Thirty times a year we need a base for a DIN 3015-1 group 2 pipe clamp, 30 x 42 mm, that leads a crawler's tether on deck and under the sea. The clamp's two M6 bolts stand 26 mm apart and screw into this base, which two M5 cap screws, 52 mm apart on the same line, hold down through a plastic beam. A snag can pull the clamp straight up with 2 kN.

The bolts pull up at 13 mm from the middle and the screws hold down at 26 mm, so each half of the base bends with 1,000 N x 13 mm = 13 N m.

I take 316 plate, 28 x 66 x 8 mm, for sea water. At the M6 hole the section modulus is (28 - 6) x 8² / 6 = 235 mm³, which gives 55 MPa. At 4 mm it would be 220 MPa, beyond the yield of soft 316, and the M6 thread would have only half its length.

The length of 66 mm puts the M5 heads outside the 42 mm clamp, with 0.75 mm between them, so the base is screwed down first and the clamp can be opened without loosening it. It is laser-cut, then drilled and tapped.

The part in CadQuery (millimetres):

```python
"""Clamp plate."""

import cadquery as cq

CLEAR = {3: 3.4, 4: 4.5, 5: 5.5, 6: 6.6, 8: 9, 10: 11}  # ISO 273

CLAMP_PLATE = (28, 66, 8)
CLAMP_BOLTS = 13
CLAMP_SCREWS = 26

plate = (
    cq.Workplane("XY")
    .box(*CLAMP_PLATE, centered=(True, True, False))
    .edges("|Z")
    .fillet(1)
)

# clamp bolts; threads are plain, at their major diameter
plate = (
    plate.faces(">Z")
    .workplane(origin=(0, 0, CLAMP_PLATE[2]))
    .pushPoints([(0, CLAMP_BOLTS), (0, -CLAMP_BOLTS)])
    .hole(6)
)

# plate screws
plate = (
    plate.faces(">Z")
    .workplane(origin=(0, 0, CLAMP_PLATE[2]))
    .pushPoints([(0, CLAMP_SCREWS), (0, -CLAMP_SCREWS)])
    .hole(CLEAR[5])
)

result = plate
```
